Two slim rods per cylinder stop its front plate from turning; 4,000 a year.

Zero is the cylinder's front face. Each rod runs in a dry composite bush, 8 mm bore, from the face to 12 mm inside. Behind that is a 9 mm hole open to the back, the only access to the rod's rear end.

In front, the rod stands in a plate recess 8.1 mm across, with a 5.3 mm screw hole through its floor. The recess floor is 4 mm out when the plate is drawn back and 74 mm out at full stroke, and the rod must still fill the bush then. An M5 screw reaches 8.5 mm past that floor and is tightened to 4 N m, with the rod held against turning.

Side load is 21 N at the bush. The plate, aluminium 6061-T6, may turn very little: keep bending under 0.1 mm.

Full stroke needs 74 + 12 = 86 mm, so 90 mm leaves 4 mm beyond the bush.

C45 bar is turned, ground and hard chromed, because a dry bush wants a hard, smooth shaft. The diameter is 7.95 mm before chrome. At full reach 21 N bends it by 21 × 74³ / (3 × 206,000 × 196) = 0.07 mm.

The front end is tapped M5, 12 mm deep. The rear end has a 4 mm hexagon socket, so a long key through the 9 mm hole holds the rod while the screw is tightened.

At 4 N m the screw pulls with about 4 kN. The front edge is broken by only 0.1 mm, to keep as much seat as possible: 25 mm², or 160 MPa on the plate, below its yield. The rear edge has a 0.3 mm chamfer to enter the bush.

The part in CadQuery (millimetres):

```python
"""Guide rod: z = 0 is its front end, which stands on the recess floor, and z runs toward the rear."""

import math
import cadquery as cq

EDGE = 0.3  # broken edges
GUIDE_KEY = 4
KEY_OVER, CHIP_ROOM = 0.1, 2  # by so much a socket's pilot hole is wider and deeper
SCREW_D = 5
SCREW_PITCH = 0.8
GUIDE_D, GUIDE_L, GUIDE_TAP, GUIDE_DEPTH = 8, 90, 12, 14
GUIDE_EDGE = 0.1
GUIDE_FIT = 0.05  # f7 once chromed, as the bush asks


def section(*points):
    """The half section (radius, z) of a round shape, to be revolved about z."""
    return cq.Workplane("XZ").polyline(points).close()


def cone_length(d1, d2, angle):
    """The length of a cone from d1 down to d2, whose side leans by angle."""
    return (d1 - d2) / 2 / math.tan(math.radians(angle))


def key_socket(af):
    """The room of a hexagon socket and its pilot hole, from z = 0 upward."""
    pilot, depth = af + KEY_OVER, af + CHIP_ROOM
    bore = section(
        (0, 0), (pilot / 2, 0), (pilot / 2, depth), (0, depth + cone_length(pilot, 0, 70))
    ).revolve(360, (0, 0, 0), (0, 1, 0))
    return cq.Workplane("XY").polygon(6, af / math.cos(math.radians(30))).extrude(af).union(bore)


core = (SCREW_D - SCREW_PITCH) / 2
tapped_hole = section(
    (0, 0), (SCREW_D / 2, 0), (SCREW_D / 2, GUIDE_TAP), (core, GUIDE_TAP), (core, GUIDE_DEPTH),
    (0, GUIDE_DEPTH + core * math.tan(math.radians(20))),
).revolve(360, (0, 0, 0), (0, 1, 0))

rod = (
    cq.Workplane("XY")
    .circle((GUIDE_D - GUIDE_FIT) / 2)
    .extrude(GUIDE_L)
    .faces("<Z").edges().chamfer(GUIDE_EDGE)
    .faces(">Z").edges().chamfer(EDGE)
    .cut(key_socket(GUIDE_KEY).rotate((0, 0, 0), (1, 0, 0), 180).translate((0, 0, GUIDE_L)))
    .cut(tapped_hole)
)

result = rod
```
